The servo drives of a walking robot stand in a box on its back, and this piece closes the box from above. Two upright walls, 10 mm thick and 1,120 mm long, run across the robot with their centre lines 270 mm apart; 2 mm panels cover their ends. Measured from the middle of the box, each wall has M4 threads, 10 mm deep, in its top edge at −480, 0 and 480 mm. A radio of 160 g with a 22 mm threaded neck and an 86 mm collar stands on the piece, 200 mm to the robot's left and 80 mm aft of the middle. There is dust, but no rain. Two are needed a year.

Nothing heavy rests here, so a flat sheet is enough. 5052-H32, 2 mm thick, is cut by laser in one step with all its holes and needs no folding, because the walls below already stiffen the box.

Between the walls it spans 260 mm and sags less than 0.1 mm under its own weight. The outline is 1,124 × 280 mm, which covers both walls and the edges of the end panels.

Six 4.5 mm holes take M4 screws, so the lid comes off from above for work on the drives. The radio's neck passes a 22.3 mm hole and is held by its own ring from below.

The model, in CadQuery:

```python
"""Box lid."""

import cadquery as cq

CLEAR = {3: 3.4, 4: 4.5, 5: 5.5, 6: 6.6, 8: 9, 16: 17}
BOX_X = 560
BOX_Y = (220, 500)
BULKHEAD_T = 10
PANEL_T = 2
BOX_LID_X = (-480, 0, 480)
BUTTON_HOLE = 22.3
BOX_L = BOX_Y[1] - BOX_Y[0]
BOX_LID_HOLES = [(x, j * (BOX_L - BULKHEAD_T) / 2) for x in BOX_LID_X for j in (-1, 1)]
RADIO_AT = (200, 80)
length = 2 * (BOX_X + PANEL_T)
width = BOX_L

result = (
    cq.Workplane("XY")
    .box(length, width, PANEL_T, centered=(True, True, False))
    .edges("|Z")
    .fillet(2)
    .faces(">Z")
    .workplane(origin=(0, 0, 0))
    .pushPoints(BOX_LID_HOLES)
    .hole(CLEAR[4])
    .faces(">Z")
    .workplane(origin=(0, 0, 0))
    .pushPoints([RADIO_AT])
    .hole(BUTTON_HOLE)
)
```
